Design the key cap that a finger holds down to switch on a toy aircraft's controller. The datum is the top of the switch plunger under it.

1. The plunger is 2.4 mm across, moves 0.25 mm and needs 1.6 N.
2. The shell over it has a 9.9 mm round hole. Its underside is 1.8 mm above the datum, its outer face 3.4 mm.
3. The cap goes in from below before the board is fitted, and can't fall out through the hole.
4. Stacked tolerances of the shell and board must never hold the switch down.
5. It must be easy to find by touch, and its top face must show no sink marks.

A switch held down by its own cap would flatten the batteries, so the clearance comes first. The flange is 10.8 mm across and 1.4 mm thick. It ends 0.4 mm below the shell, which is room for the pieces to stray without pressing the plunger.

The body is 9.6 mm across, with 0.15 mm of play all round in the hole. It rises 5.6 mm from the plunger and so stands 2.2 mm proud of the shell. Fully pressed, it is still nearly 2 mm proud. The top edge is rounded for the finger.

A solid plug this wide would sink as it cools. I core it from below with a ring-shaped pocket, which leaves a 1.6 mm top, an outer wall of about 1.3 mm and a central column of 2.8 mm that bears on the plunger. A solid column would be about 2.9 mm thick where it meets the 1.6 mm top, and would leave a sink mark in the middle of the face, which need 5 forbids. So the column has a 1.3 mm hole from below, 4 mm deep; that leaves it a wall of about 0.8 mm, half the top's thickness, and a ring that still bears on the 2.4 mm plunger. The cap is round, so it can go in at any angle. It is ABS from a two-plate mould, with no slide.

CAD program (FreeCAD, mm):

```python
"""Power button."""

import math

import FreeCAD as App
import Part
from FreeCAD import Vector

WALL = 1.6
DECK_Z = 28.0
BUTTON_FLANGE = 0.6
KEY_GAP = 0.4
CORE_D = 1.3
POWER_D = 9.6
POWER_TOP = 30.2
TACT_STEM = 2.4
TACT_TOP = 5.0
BOARD_Z = 18.0
BOARD_T = 1.6
BOARD_TOP = BOARD_Z + BOARD_T
KEY_Z = BOARD_TOP + TACT_TOP


def tan(degrees):
    return math.tan(math.radians(degrees))


def post(d, high, draft=0.75):
    """A round boss or hole: d across at z = 0, narrowing by the draft toward the top."""
    return Part.makeCone(d / 2, d / 2 - high * tan(draft), high)


d = POWER_D
top = POWER_TOP
seat = DECK_Z - WALL

r, flange, high = d / 2, seat - KEY_GAP - KEY_Z, top - KEY_Z
outline = Part.makePolygon([
    Vector(r - 0.6, 0, high),
    Vector(0, 0, high),
    Vector(0, 0, 0),
    Vector(r + BUTTON_FLANGE, 0, 0),
    Vector(r + BUTTON_FLANGE, 0, flange),
    Vector(r, 0, flange),
    Vector(r - 0.06, 0, high - 1.6),
    Vector(r - 0.3, 0, high - 0.25),
])
rim = Part.Arc(
    Vector(r - 0.3, 0, high - 0.25),
    Vector(r - 0.4, 0, high - 0.07),
    Vector(r - 0.6, 0, high),
).toShape()
profile = Part.Face(Part.Wire(outline.Edges + [rim]))
cap = profile.revolve(Vector(0, 0, 0), Vector(0, 0, 1), 360)

cap = cap.cut(post(d - 2.6, high - WALL).cut(post(TACT_STEM + 0.4, high, -0.75)))
# the column is cored too, or it would leave a sink mark in the top
cap = cap.cut(post(CORE_D, high - WALL))

result = cap.removeSplitter()
Part.show(result)
```
